Inside the forearm, two motors each drive a long 12 mm shaft that runs forward to the wrist. Design the link between motor and shaft, 100 a year.

Measure from the shoulder on the motor's shaft. The motor's nose is 10.02 mm in diameter and runs from 0 to 10. The long shaft's end is 9.98 mm in diameter and runs from 16 to 28. Each has a key 3 mm wide and 8 mm long that stands 1.2 mm proud; their middles are at 5 and 22, in line.

When a motor is changed, it is pulled straight off with your part on it, and the long shaft stays behind with no screw to reach. Torque peaks at 1.8 N m both ways, speed at 5,740 rpm. The space round the axis is 24 mm wide.

One straight 10 mm bore does both jobs. It is 0.02 mm tight on the motor's nose and stays there, and 0.02 mm loose on the long shaft, which simply slides out along its key. No screw is needed, and at 5,740 rpm a plain round sleeve also runs true.

The sleeve is 28 mm long and covers both ends and the 6 mm gap. One keyway is broached right through, so the two keys share the same flanks. At 18 mm outside it leaves 3 mm to the space round it, and 2.4 mm of wall at the keyway's corners.

The keys press hardest: 1.8 N m at a 5 mm radius is 360 N, on about 5 × 1.2 mm of flank, or 60 MPa, reversing. C45 bears that without hardening. It is turned, reamed and broached, with chamfers at both mouths so that the shaft finds its way in blind.

The part in build123d (millimetres):

```python
"""Coupling."""

import math
from dataclasses import dataclass
from build123d import *

SNUG = 0.01
TIGHT = 0.02
BEARINGS = {"6205": (25, 52, 15), "6007": (35, 62, 14), "6001": (12, 28, 8), "3000": (10, 26, 12), "688": (8, 16, 5), "6808": (40, 52, 7)}
WAVE_WASHERS = {"6205": (51.6, 43.5, 0.6, 2.4), "6007": (61.6, 52, 0.6, 2.4), "6001": (27.6, 23, 0.3, 1.4)}  # outside, bore, strip, working height


@dataclass(frozen=True)
class Connector:
    """Angled flange socket with its plug: three phases and earth, and behind a barrier eight contacts for brake and encoder."""
    thread: int
    amps: int
    flange: int
    pitch: float  # of the flange's four screws
    screw: float
    hole: int  # under the flange, for its spigot and wires
    rise: int  # from the flange's seat to the plug's axis
    mouth: int  # from the flange's middle
    engaged: int
    plug: float
    plug_l: int

    screws = property(lambda c: corners(c.pitch, c.pitch))


M15 = Connector(15, 14, 25, 19.8, 2.5, 11, 16, 22, 10, 18.7, 42)


@dataclass(frozen=True)
class Motor:
    """AC servo motor. Its flange bears on z = 0, its body stands toward +z."""
    name: str
    stator: int
    stack: int
    rotor: int
    seat: int  # the shaft under the rotor
    body: int
    flange: int
    flange_t: int
    pcd: int
    bolt: int
    pilot: int
    pilot_h: int
    bearing: str
    seal: int
    nose: int
    nose_l: int
    nose_end: int
    key: tuple  # width, height, length, depth in the shaft
    tie: float
    cap: int
    brake: int
    brake_l: int
    brake_pcd: int
    brake_screw: float
    tail: int
    lengths: tuple  # of its flange, tie and brake screws
    brake_key: tuple
    socket: Connector
    lead_hole: int
    shrink: float  # the stator's interference, which centres it and takes its heat; it is gone at about 100 C
    pin: int  # takes the stator's torque, hot or cold
    bore: int = 0

    journal = property(lambda m: BEARINGS[m.bearing][0])
    race = property(lambda m: BEARINGS[m.bearing][1])
    race_w = property(lambda m: BEARINGS[m.bearing][2])
    journal_seat = property(lambda m: m.journal + SNUG)
    nose_seat = property(lambda m: m.nose + TIGHT * (1 if m.nose < 12 else 2))
    wave = property(lambda m: WAVE_WASHERS[m.bearing])
    wall = property(lambda m: 8 + m.race_w - m.pilot_h)  # inner face of the front wall
    end = property(lambda m: m.wall + m.stack + 10)  # the housing's rear face
    shield = property(lambda m: m.end + m.race_w)  # the shield's rear face
    tail_end = property(lambda m: m.shield + m.brake_l)  # the brake's rear face
    board = property(lambda m: m.tail_end + (14 if m.bore else 19))  # inner face of the cap's end
    fluted = property(lambda m: m.cap == m.body)  # its cap is as wide as its body, and has a flute for each tie screw
    cap_wall = property(lambda m: 6.5 if m.fluted else 3)
    cap_rim = property(lambda m: m.shield + (12 if m.fluted else 3))  # where the tie screws bear
    ties = property(lambda m: circle_of((m.stator + m.body) / 2, 4, 45))
    pin_z = property(lambda m: m.wall + 3 + m.stack // 2)
    bolts = property(lambda m: circle_of(m.pcd, 4, 45))
    brake_screws = property(lambda m: circle_of(m.brake_pcd, 3, 30))
    brake_hub = property(lambda m: m.tail + (12 if m.tail > 10 else 6))
    brake_key_z = property(lambda m: m.shield + 1 + m.brake_key[2] / 2)
    lead_y = property(lambda m: m.brake_pcd / 2 + 1)  # where the stator's leads pass the shield
    key_z = property(lambda m: m.nose_l / 2 - m.nose_end)


SMALL = Motor("Small", 46, 52, 26, 16, 56, 58, 7, 66, 4, 40, 3, "6001", 22, 10, 10, 25, (3, 3, 8, 1.8), 2.5, 56, 42, 22, 35, 2.5, 8, (14, 25, 25), (2, 2, 8, 1.2), M15, 5, 0.05, 3)
TURNED = []


def circle_of(pcd, count, start=0):
    """Points (u, v) of a bolt circle."""
    turns = [math.radians(start + 360 * k / count) for k in range(count)]
    return [(pcd / 2 * math.cos(t), pcd / 2 * math.sin(t)) for t in turns]


def corners(u, v):
    return [(a * u / 2, b * v / 2) for a in (-1, 1) for b in (-1, 1)]


def turned(outline):
    """Adds the solid of revolution about z with this half section of (diameter, z) points."""
    TURNED[:] = outline
    return revolve(half_section(outline), Axis.Z)


def half_section(outline):
    """Sketch of a turned piece's half section from (diameter, z) points."""
    with BuildSketch(Plane.XZ) as half:
        Polygon(*[(d / 2, z) for d, z in outline], align=None)
    return half.sketch


def keyway_top(d, key):
    return d / 2 - key[3] + key[1] + 0.2


def hub_keyway(d, key, z0, z1):
    add(Solid.make_box(keyway_top(d, key), key[0], z1 - z0, Plane((0, -key[0] / 2, z0))), mode=Mode.SUBTRACT)


SHAFT_GAP = 6

bore, length = SMALL.nose, SMALL.nose_l + SHAFT_GAP + 12
with BuildPart() as sleeve:
    turned([(bore + 0.8, 0), (17, 0), (18, 0.5), (18, length - 0.5), (17, length), (bore + 0.8, length), (bore, length - 0.4), (bore, 0.4)])
    hub_keyway(SMALL.nose, SMALL.key, 0, length)

result = sleeve.part
```
